A field robot's battery is changed from below, and this cover closes the opening and carries the 0.54 kg pack that rests on it. Measured from the battery's centre, the opening is 77 x 88 mm with finger notches reaching 108 mm across. A rubber cord runs round it on a rectangle of 84 x 115 mm and stands 0.35 mm proud of the robot's flat belly. Eight M3 threads wait in the belly: at x -36, 0 and 36 with y ±62, and at x ±47 with y 0. Bumps can load the cover with 50 N. It must keep out water jets and slide over stones without catching, and it may take up 5 mm below the belly. We need 50 a year.

The cover only has to stay flat on its cord and keep a smooth underside, so a laser-cut plate of 6061 does the job once its edge is bevelled. It measures 106 x 136 with corners of radius 8, which puts 6 mm of metal outside each screw's centre.

Square edges would stand 3 mm below the belly and catch on stones, so the lower edge has a 2 mm bevel at 45 degrees all round, which leaves only 1 mm upright. The bevel also sets the plate's size. On a plate of 102 x 132 the countersinks would come within 0.6 mm of the edge, and the bevel would cut 1.4 mm into them; at 106 x 136 they stay 0.6 mm clear of it. The belt cases on both sides lie level with the belly, so there is room for the plate to reach 2 mm under each.

The countersinks set the thickness. An M3 head sinks 1.9 mm, so a 3 mm plate keeps 1.1 mm under it, and a 2 mm plate would keep almost nothing. The widest gap between screws is 63 mm. If the cord pushes back with 1 N/mm, a 20 mm wide strip of the plate bows about 0.07 mm there, against 0.35 of squeeze.

The battery matters less: 50 N in the middle of a 124 mm span gives 50 x 124/4 / 155 = 10 MPa, with the bevel taken off the section. The seal's groove is in the belly, so this piece needs no milling but that bevel, and countersinking in a jig.

The model, in build123d:

```python
"""Battery hatch, drawn upside down about the battery's centre: z = 0 lies against the belly, and the countersunk face on top is the robot's underside."""

from collections import namedtuple
from build123d import *

HATCH = (106, 136)
HATCH_T = 3
HATCH_BEVEL = 2  # lets the cover slide over stones, and stays clear of the countersinks
HATCH_SCREWS = [(x, y) for x in (-36, 0, 36) for y in (-62, 62)] + [(-47, 0), (47, 0)]
Holes = namedtuple("Holes", "kind d depth out spots through pitch", defaults=(False, 0))
UP = (0, 0, 1)
DOWN = (0, 0, -1)
COARSE = {2: 0.4, 2.5: 0.45, 3: 0.5, 4: 0.7, 5: 0.8, 6: 1, 8: 1.25, 12: 1.75, 16: 2}
CLEAR = {2: 2.4, 2.5: 2.9, 3: 3.4, 4: 4.5, 5: 5.5, 8: 8.4}
LEAD_IN = 0.4
TOP = (Align.CENTER, Align.CENTER, Align.MAX)


def facing(at, out):
    return Location(Plane(at, z_dir=out))


def drill(*sets):
    """Cuts sets of holes in the part that is being built. A blind thread has its core drilled two pitches deeper, a blind reamed hole 1 mm."""
    for kind, d, depth, out, spots, through, pitch in sets:
        with Locations(*[facing(at, out) for at in spots]):
            Cylinder((CLEAR[d] if kind == "sunk" else d) / 2, depth, align=TOP, mode=Mode.SUBTRACT)
            if kind == "sunk":
                Cone(d / 2, 1.12 * d, 0.62 * d, align=TOP, mode=Mode.SUBTRACT)
            if kind == "seat":
                Cone(d / 2, d / 2 + LEAD_IN, LEAD_IN, align=TOP, mode=Mode.SUBTRACT)
            if kind == "tap" and not through:
                pitch = pitch or COARSE[d]
                Cylinder((d - pitch) / 2, depth + 2 * pitch, align=TOP, mode=Mode.SUBTRACT)
            if kind == "pointed" or kind == "ream" and not through:
                size, deep = (d, depth) if kind == "pointed" else (round(d - 0.2, 1), depth + 1)
                Cylinder(size / 2, deep, align=TOP, mode=Mode.SUBTRACT)
                add(Solid.make_cone(size / 2, 0, 0.3 * size, Plane((0, 0, -deep), z_dir=DOWN)), mode=Mode.SUBTRACT)


HATCH_HOLES = [Holes("sunk", 3, HATCH_T, UP, [(x, y, HATCH_T) for x, y in HATCH_SCREWS], True)]

with BuildPart() as hatch:
    with BuildSketch():
        RectangleRounded(*HATCH, 8)
    extrude(amount=HATCH_T)
    chamfer(hatch.faces().sort_by(Axis.Z)[-1].edges(), HATCH_BEVEL)
    drill(*HATCH_HOLES)

result = hatch.part
```
